- Hard stop at one end of an air piston's stroke; it also closes a leak path at the piston's hub.
- Datum: the piston's end face, z = 0, outward positive.
- The face is 43.4 mm across, with a hub 26 mm wide and 1.5 high.
- A plastic boss sits on the hub. Its flange, 30 mm across, spans z = 1.65 to 2.95. Air trapped around it to cushion the stop leaks inward under it, toward the rod, and must be held, with only a light push on the flange.
- The cap's floor must stop the piston at z = 3. It lies in a well 44.6 mm wide and has a 33.2 mm hole. At the blind end eight dimples, 7.8 x 2.2 mm on a 41 mm circle, interrupt it.
- 2,356 N standing (1,980 N at the blind end), 1 J on impact.
- On reversal air must reach the whole face.
- 40,000 a year.

Two jobs at different radii give this ring two parts. The outer pad, 43 mm across and 3 mm high, begins at 33.4 mm, just outside the hole in the cap's floor. With its notches it bears on about 500 mm², so 2,356 N gives 4.7 MPa. At the blind end the dimples leave about 390 mm², and 1,980 N gives 5.1 MPa. TPU takes both elastically.

A 0.7 mm web runs inward under the flange and ends in a thin lip leaning out at 45°. The lip stands 2.1 mm high and the flange sits at 1.65, so it is bent by 0.45 mm. A bent lip seals with far less force than a squeezed solid ring.

Four notches, 3 mm wide and 1.2 deep, cut only the pad, so air spreads across the face and the lip stays whole. The 25.3 mm bore is stretched over the hub and holds the ring during assembly.

CAD program (FreeCAD, mm):

```python
"""Buffer. Its web is caught under the boss's flange, where a lip seals the cushion; notches in the pad let the air reach the whole piston."""

import FreeCAD as App
import Part
from FreeCAD import Vector
from math import cos, radians, sin, sqrt, tan

CORE_DRAFT = 2.5  # degrees, on the pad's sides
HUB_D = 26
BUFFER_D, BUFFER_PAD_D, BUFFER_H = 43, 33.4, 3
BUFFER_BORE = HUB_D - 0.7  # stretched over the hub
BUFFER_WEB = 0.7  # caught under the boss's flange
BUFFER_LIP_D, BUFFER_LIP_H, BUFFER_LIP_T = 27.4, 2.1, 0.6  # leans out at 45 degrees; that flange bends it down by 0.45, so it loads the boss only lightly
NOTCHES, NOTCH_W, NOTCH_DEPTH = 4, 3, 1.2
BOSS_FLANGE_D = 30
CUP_ROOT_R = 0.3


def rise(length, angle):
    """What a face that leans by this angle gains over this length."""
    return length * tan(radians(angle))


def outline(*points):
    """The edges of an open outline through points of (radius, z)."""
    return Part.makePolygon([Vector(r, 0, z) for r, z in points]).Edges


lean, bore, crest, tip = rise(BUFFER_H, CORE_DRAFT), BUFFER_BORE / 2, BUFFER_LIP_D / 2, BUFFER_LIP_T / sqrt(2)
root = (crest + 2 * tip - (BUFFER_LIP_H - BUFFER_WEB), BUFFER_WEB)

# the root's rounding, between the flat web and the lip at 45 degrees
setback = CUP_ROOT_R / tan(radians(22.5))
centre = (root[0] + setback, root[1] + CUP_ROOT_R)
on_web = (root[0] + setback, root[1])
on_arc = (centre[0] - CUP_ROOT_R * cos(radians(22.5)), centre[1] - CUP_ROOT_R * sin(radians(22.5)))
on_lip = (root[0] + setback / sqrt(2), root[1] + setback / sqrt(2))
rounding = Part.Arc(*[Vector(r, 0, z) for r, z in (on_web, on_arc, on_lip)]).toShape()

pad = outline((bore, 0), (BUFFER_D / 2, 0), (BUFFER_D / 2 - lean, BUFFER_H), (BUFFER_PAD_D / 2, BUFFER_H), (BUFFER_PAD_D / 2 - lean, BUFFER_WEB), on_web)
lip = outline(on_lip, (crest + tip, BUFFER_LIP_H - tip), (crest, BUFFER_LIP_H), (bore, BUFFER_LIP_H - (crest - bore)), (bore, 0))
half_section = Part.Face(Part.Wire(pad + [rounding] + lip))
buffer = half_section.revolve(Vector(0, 0, 0), Vector(0, 0, 1), 360)

notch_l = BUFFER_D - BOSS_FLANGE_D
notch = Part.makeBox(notch_l, NOTCH_W, NOTCH_DEPTH, Vector(BUFFER_D / 2 - notch_l / 2, -NOTCH_W / 2, BUFFER_H - NOTCH_DEPTH))
for i in range(NOTCHES):
    buffer = buffer.cut(notch.rotated(Vector(0, 0, 0), Vector(0, 0, 1), i * 360 / NOTCHES))

result = buffer
Part.show(result)
```
